A toy robot shuffles on wheels that roll forward only. Each toe wheel needs a tread that grips smooth floors while the wheel is locked, and I'd like you to design it.

The hard wheel has a rim 9.2 wide, which tapers for draft from 10.4 mm across beside its ratchet to 10.24 at the open end. Four keys run across it, each 0.55 high and 1.2 wide, narrowing to 1.04 at the open end. The ratchet's teeth stand 0.6 above the rim. The axle sits 4.25 above the sole's underside, and the wheel looks out through a window 14.6 long, measured fore and aft; its side edge lies 0.5 beyond the rim's open end. The heel wheel will be set to suit your diameter.

Each toe wheel carries around 1 N, more under a child's hand, and the drive pushes it with about 2 N, to and fro about once a second. Dust and household floors are normal. It is put on by hand, and we want no adhesive on this job. Two per toy make 200,000 a year.

Grip needs a soft surface, and without adhesive the tread must hold itself. I use a TPE ring of 70 Shore A: soft enough to grip, firm enough not to creep off its rim. It is injection moulded like any thermoplastic.

The bore tapers with the rim, from 10.26 to 10.1, so it is stretched by 0.14, or 1.4%, and its wide end goes on first. So slight a stretch can't be trusted to keep it on: sideways the ratchet's teeth and the window's edge do that. Stretch alone might slip as the push reverses, so four grooves fit over the wheel's keys, with 0.03 of room, and carry the torque.

Outside it is 14.0 across. That leaves 0.3 at each end of the window and stands 7.0 - 4.25 = 2.75 below the sole, enough for floor joints. At mid-width the wall is 1.91, and 1.26 over the keys.

It is as wide as the rim, 9.2. The tread falls by 0.1 toward each edge, so it leaves the mould from a parting at mid-width, and the edges are rounded.

The part in CadQuery (millimetres):

```python
"""Tyre. Stretched over the rim and its keys. The axle is x, and the bore's wide end, at +x, goes on first."""

import cadquery as cq

WHEEL_D = 14
WHEEL_W = 9.2
RIM_D, TYRE_STRETCH, TYRE_KEYS = 10.4, 0.3, 4


def tyre_keys(grow=0):
    key = (
        cq.Workplane("ZY", origin=(WHEEL_W / 2, 0, 0))
        .center(RIM_D / 2 - 0.025, 0)
        .rect(1.15 + 2 * grow, 1.2 + 2 * grow)
        .extrude(WHEEL_W, taper=0.5)
    )
    return [key.rotate((0, 0, 0), (1, 0, 0), 5 + 360 * k / TYRE_KEYS) for k in range(TYRE_KEYS)]


r, w, bore = WHEEL_D / 2, WHEEL_W / 2, (RIM_D - TYRE_STRETCH) / 2
tyre = (
    cq.Workplane("XY")
    .polyline([(-w, bore), (-w, r - 0.1), (0, r), (w, r - 0.1), (w, bore + 0.08)])
    .close()
    .revolve(360, (0, 0, 0), (1, 0, 0))
    .edges(cq.selectors.RadiusNthSelector(2))
    .fillet(0.6)
)
for key in tyre_keys(0.03):
    tyre = tyre.cut(key)

result = tyre
```
